We need the base of a wire guard that protects a scanning sonar on top of an underwater vehicle, ten a year. The sonar is 54 mm across, stands in the middle of a flat round seat of 112 mm, and looks out sideways from 11 mm above it. Two crossed hoops of 6 mm 316 rod arch over the sonar to 64 mm above the seat, and their four feet stand on a 43 mm radius. Four M6 threads lie below the seat on a 46 mm radius, turned 45° from the feet. The guard should survive an 800 N sideways knock at its top, in sea water.

The hoops are welded on, so the base is of 316 too. It is a flat ring, laser-cut from 5 mm plate, which stays well below the sonar's view at 11 mm. Outside it matches the seat at 112 mm. The 72 mm bore leaves 9 mm round the sonar and centres the 20 mm wide band on the screws' radius.

Each M6 countersink is 13.4 mm wide, so 3.3 mm of metal remains on both sides of it. It goes 3.4 mm deep and leaves the heads flush, with nothing to catch a rope.

The hoops' feet stand in 6.2 mm holes, which locate them for welding. The knock makes 800 × 64 = 51 N m. Tipping about the ring's edge, it puts about 310 N in the most loaded screw, which is little for an M6.

The model, in CadQuery:

```python
"""Guard ring."""

import cadquery as cq

THICK = 5
SEAT_D = 112
SEAT_SCREW_R = 46
HOOP_D = 6
HOOP_R = 43
GUARD_BORE = 72
CLEAR = {3: 3.4, 4: 4.5, 5: 5.5, 6: 6.6, 8: 9}  # ISO 273
SUNK = {3: 6.72, 4: 8.96, 6: 13.44}  # heads of ISO 10642

ring = (
    cq.Workplane("XY")
    .circle(SEAT_D / 2)
    .circle(GUARD_BORE / 2)
    .extrude(THICK)
    .faces(">Z")
    .workplane(origin=(0, 0, THICK))
    .polarArray(HOOP_R, 45, 360, 4)
    .hole(HOOP_D + 0.2)
    .faces(">Z")
    .workplane(origin=(0, 0, THICK))
    .polarArray(SEAT_SCREW_R, 0, 360, 4)
    .cskHole(CLEAR[6], SUNK[6], 90)
)

result = ring
```
